Customers open a robot's food door by hand at its top edge. The part forms the place for their fingers. Heights are taken down from the middle of that edge, depths forward from the door's backing plate.

- The door's skin has a cut-out 270 mm wide at the edge and 36 mm high. Its ends slope at 41 degrees and run into the bottom with 90 mm radii.
- A clear light rib lines the cut-out; its inner face lies 3.3 mm inside.
- The skin's face lies 22 mm forward at the middle and bows back across the door with a radius of 2,700 mm.
- The skin's top edge drops 1.4 mm from the plate to the face, and is rounded there with 6 mm.
- The door is hinged at its foot and opens forward and down.
- Four fingers must fit, and may pull with 50 N.
- The plate's light holes must not be visible inside.
- Needed: 50 a year.

The shape follows a bowed face and a curved rib, and only 50 are needed. Sintered PA12 makes it without a tool, in black that hides wear.

It is a shallow cup, open to the front. Its outside keeps 0.3 mm from the rib and ends 0.5 mm below both the door's face and its top edge at the plate. From the front, the skin and the rib take the knocks. At the top they don't: the skin slopes and rounds away, and a square front corner on the cup would stand about 4 mm above it and take them itself. The corner is therefore rounded by 2 mm: it still stands about 3 mm above the skin, but without a sharp edge. The 2 mm floor is bonded flat to the plate and closes off the view behind.

Inside, the pocket is about 245 mm wide at the top, 27 mm high and 19.5 mm deep, enough for four fingertips.

Fingers bear on the upper wall, so it is 2.5 mm thick and the others 2. With 50 N pressed up at its front edge over a hand 80 mm wide, the root sees 50 x 19.5/(80 x 2.5²/6) = 12 MPa, about a quarter of what PA12 bears.

The door opens forward, so walls that only run straight forward give no hold for a pull. Friction alone would hold the fingers: at a coefficient of 0.5, a pull of 50 N would need 100 N pressed up, and the upper wall's root would then see 23 MPa, about half of what PA12 bears. The upper wall therefore has a lip along its front edge, and the fingers hook up behind it. The lip is 2.5 mm thick, follows the bow of the face and hangs 6 mm into the pocket. It leaves 21 mm of height to enter by and 17 mm of depth behind it, and its root sees 50 x 6/(80 x 2.5²/6) = 3.6 MPa.

The part in FreeCAD (millimetres):

```python
"""Door grip. x runs across the door from its middle, y up the door and z forward; the door's top edge lies at y = 330 and the front of its backing plate at z = -24."""

import math
import FreeCAD as App
import Part
from FreeCAD import Vector

LIP, LEAN = (-425, 358), 14
ARCH = [(LIP[0] + (z - LIP[1]) * math.tan(math.radians(LEAN)), z) for z in (300, 400, 500, 600, 680, 745)]
ARCH += [(-302, 823), (-255, 898), (-192, 947), (-116, 974), (-40, 981)]
ARCH += [(50, 974), (140, 942), (205, 872), (239, 762), (250, 620), (250, 520), (250, 410), (250, 300)]
CROWN_R = 2700
DOOR_U = [(0, 40), (55, 44), (112, 63), (156, 96), (186, 138), (206, 190), (219, 258), (226, 330)]
DOOR_TOP = DOOR_U[-1][1]
DOOR_FACE = 2
DOOR_RIM = 24
SCOOP_W = 270
SCOOP_H = 36
SCOOP_R = 90
SCOOP_ANGLE = 41
LIGHT_T = 3
LIGHT_GAP = 0.3
HOOK_T = 2.5  # the lip that the fingers pull on
HOOK_H = 6
CORNER_R = 2

FRONT = App.Placement(Vector(0, *LIP), App.Rotation(Vector(1, 0, 0), 90 - LEAN))


def beside(points, inset, count):
    """Even points on a curve that runs inset to the left of a spline."""
    curve = Part.BSplineCurve()
    curve.interpolate([Vector(x, y, 0) for x, y in points])
    guide, length = curve.toShape(), curve.length()
    result = []
    for k in range(count + 1):
        u = curve.parameterAtDistance(length * k / count, curve.FirstParameter)
        along = guide.tangentAt(u)
        result.append(guide.valueAt(u) + Vector(-along.y, along.x, 0) * inset)
    return result


def bow(points):
    curve = Part.BSplineCurve()
    curve.interpolate(Points=points, Parameters=[float(k) for k in range(len(points))])
    return Part.Wire([curve.toShape(), Part.makeLine(points[-1], points[0])])


def crown(inset):
    """The crowned side profile that the door's face follows."""
    profiles = []
    for x in (-300, 0, 300):
        points = beside(ARCH, -inset - x * x / (2 * CROWN_R), 30)
        profiles.append(bow([Vector(x, p.x, p.y) for p in points]))
    solid = Part.makeLoft(profiles, True, False, False, 8)
    solid.Placement = FRONT.inverse()
    return solid


def scoop(inset, over, back):
    """The finger scoop in the door's top edge, from z = back to z = 0."""
    slope = math.radians(SCOOP_ANGLE)
    foot, low = SCOOP_W / 2 - SCOOP_H / math.tan(slope) - inset * math.tan(slope / 2), DOOR_TOP - SCOOP_H + inset
    top = DOOR_TOP + over
    half = foot + (top - low) / math.tan(slope)
    radius = SCOOP_R - inset
    reach = radius * math.tan(slope / 2)

    # right half of the profile, from the bottom to the top
    right = [
        (foot - reach, low),
        (foot - reach + radius * math.sin(slope / 2), low + radius * (1 - math.cos(slope / 2))),
        (foot + reach * math.cos(slope), low + reach * math.sin(slope)),
        (half, top),
    ]
    r0, r1, r2, r3 = [Vector(x, y, back) for x, y in right]
    l0, l1, l2, l3 = [Vector(-x, y, back) for x, y in right]
    wire = Part.Wire([
        Part.makeLine(l3, l2),
        Part.Arc(l2, l1, l0).toShape(),
        Part.makeLine(l0, r0),
        Part.Arc(r0, r1, r2).toShape(),
        Part.makeLine(r2, r3),
        Part.makeLine(r3, l3),
    ])
    return Part.Face(wire).extrude(Vector(0, 0, -back))


LIGHT_INSET = LIGHT_GAP + LIGHT_T / 2

HOOK_LOW = DOOR_TOP - 3 - HOOK_H

# what the pocket leaves standing as the lip; its back follows the door's face
hook = Part.makeBox(SCOOP_W, DOOR_TOP - HOOK_LOW, DOOR_RIM + 1, Vector(-SCOOP_W / 2, HOOK_LOW, -DOOR_RIM))
hook = hook.cut(crown(DOOR_FACE + 0.5 + HOOK_T))

pocket = scoop(2 * LIGHT_INSET + 2, -3, 2 - DOOR_RIM).cut(hook)

grip = scoop(2 * LIGHT_INSET, -0.5, -DOOR_RIM).common(crown(DOOR_FACE + 0.5))
top_face = max(grip.Faces, key=lambda f: f.CenterOfMass.y)
front_edge = max(top_face.Edges, key=lambda e: e.CenterOfMass.z)
grip = grip.makeFillet(CORNER_R, [front_edge])  # the front corner stands above the skin
grip = grip.cut(pocket)

result = grip
Part.show(result)
```
